Two robot carriages share a track and may run into each other. Each has a bumper on two arms, and I need the base that holds the arms to the carriage plate.

From the carriage plate's inner end, the room is 90 mm deep, up to the robot's seat frame. Across, 168 mm is free on each side of the middle before other screws begin. The carriage plate has four M10 threads: 75 mm each side of the middle, 19 and 71 mm from its end. The arms are steel tubes, 30 mm wide and 50 high, welded on top with their middles 115 mm each side of the centre. They pass under a plate 75 mm above the carriage.

A full-speed meeting pushes the bumper back with an estimated 24 kN in all, 40 mm above the carriage plate. Sixty a year are needed.

A flat plate is enough, provided it doesn't bend between arm and screw. I make it 280 x 84 mm from 12.7 mm S355, laser-cut. It fills the 90 mm of depth but for 6 mm, and leaves 10 mm outside each arm for the weld.

The push tips the bumper about the foot's back edge. Each arm brings 12 kN x 40 mm = 0.48 kN m, and its front screw is 68 mm from that edge, so it pulls with 7.1 kN. From the arm's side to the screw is 25 mm. If only the front half of the plate works, that gives 7,100 x 25 / (42 x 12.7² / 6) = about 160 MPa, which is why I chose S355.

With 12.7 mm under them, the arms end 63 mm above the carriage and pass the plate over them by 12. Four 11 mm holes take the M10 screws.

CAD program (FreeCAD, mm):

```python
"""Bumper foot."""

import FreeCAD as App
import Part
from FreeCAD import Vector

T12 = 12.7
CLEAR = {4: 4.5, 5: 5.5, 6: 6.6, 8: 9, 10: 11, 12: 13.5}
ARM_FOOT_L = 84
ARM_FOOT_W = 280
ARM_HOLES = (150, 52)


def grid(across, along, x=0, y=0):
    """The corners of a rectangular hole pattern; a zero side gives a pair."""
    return sorted({(x + i * across / 2, y + j * along / 2) for i in (-1, 1) for j in (-1, 1)})


def plate(w, length, t, radius, *holes):
    """A plate on z = 0 with round corners; each hole set is (diameter, points)."""
    part = Part.makeBox(w, length, t, Vector(-w / 2, -length / 2, 0))
    corners = [e for e in part.Edges if abs(e.CenterOfMass.z - t / 2) < 1e-6]
    part = part.makeFillet(radius, corners)
    for d, points in holes:
        part = part.cut([Part.makeCylinder(d / 2, t + 2, Vector(x, y, -1)) for x, y in points])
    return part


result = plate(ARM_FOOT_W, ARM_FOOT_L, T12, 4, (CLEAR[10], grid(*ARM_HOLES)))
Part.show(result)
```
